Rain and snow fall straight onto a drone's battery case. The lid has to keep them out and hold the pack down.

- Case: 224 x 86 mm outside, corner radius 6 mm, flat rim.
- Four 2.9 mm tapping screws go into the rim at 107.6 mm either way along and 37 mm either way across from the centre.
- Two foam pads, 14 x 60 mm, are stuck underneath, 92 mm either way from the centre. They press on the pack.
- The battery leads leave the rear end 15 mm below the rim, through a slot that is open up to the rim. The lid must cover the slot's top and stay clear of the leads.
- Melt water must not stand on top.
- -20 to 40 °C, sunlight. 40 a year, and light, because it flies.

A flat lid would let water creep in at the rim, so this one has a skirt. It laps 6 mm down the outside of the case with 0.3 mm of play, covers the top of the lead slot and ends 9 mm above the leads.

The edge is 2.6 mm thick, and the four screw heads seat on it. Inside the edge the panel is only 1.6 mm thick, which saves about 17 g. That leaves a raised rim 1 mm high, which would hold a puddle, so the rim is cut through in four places, 8 mm wide, near the corners of the long sides.

The underside is flat, for the pads and for the case's rim. ASA stands the sun, and printing needs no mould for 40 a year. It is printed standing on its skirt, with support under the panel.

The model, in CadQuery:

```python
"""Battery lid. Its skirt laps over the case, and the rim is notched so that melt water runs off. Origin on the case's rim."""

import cadquery as cq

CLEAR = {2: 2.4, 3: 3.4, 4: 4.5}


def four(x, y):
    """The corners of a centred rectangle."""
    return [(x, -y), (-x, -y), (-x, y), (x, y)]


CASE_L = 224
CASE_W = 86
CASE_R = 6
CASE_LID_T, CASE_RIM_W, CASE_RIM_H, SKIRT_T, SKIRT_H = 2.6, 5, 1, 1.2, 6
SCUPPER_W = 8
CASE_DRAINS = four(98, CASE_W / 2)
CASE_SCREWS = four(107.6, 37)
SLIDE_PLAY = 0.3


def pad(length, width, z, height, r):
    """A centred rectangle with corner radius r, extruded from the level z."""
    return (
        cq.Workplane("XY", origin=(0, 0, z))
        .rect(length, width)
        .extrude(height)
        .edges("|Z")
        .fillet(r)
    )


panel_z, over = CASE_LID_T - CASE_RIM_H, SLIDE_PLAY + SKIRT_T

scuppers = (
    cq.Workplane("XY", origin=(0, 0, panel_z))
    .pushPoints(CASE_DRAINS)
    .rect(SCUPPER_W, 3 * CASE_RIM_W)
    .extrude(CASE_RIM_H)
)
screw_holes = (
    cq.Workplane("XY")
    .pushPoints(CASE_SCREWS)
    .circle(CLEAR[3] / 2)
    .extrude(CASE_LID_T)
)

lid = (
    pad(CASE_L + 2 * over, CASE_W + 2 * over, -SKIRT_H, SKIRT_H + CASE_LID_T, CASE_R + over)
    .cut(pad(CASE_L + 2 * SLIDE_PLAY, CASE_W + 2 * SLIDE_PLAY, -SKIRT_H, SKIRT_H, CASE_R + SLIDE_PLAY))
    .cut(pad(2 * CASE_SCREWS[0][0] - 2 * CASE_RIM_W, CASE_W - 2 * CASE_RIM_W, panel_z, CASE_RIM_H, 2))
    .cut(scuppers)
    .cut(screw_holes)
)

result = lid
```
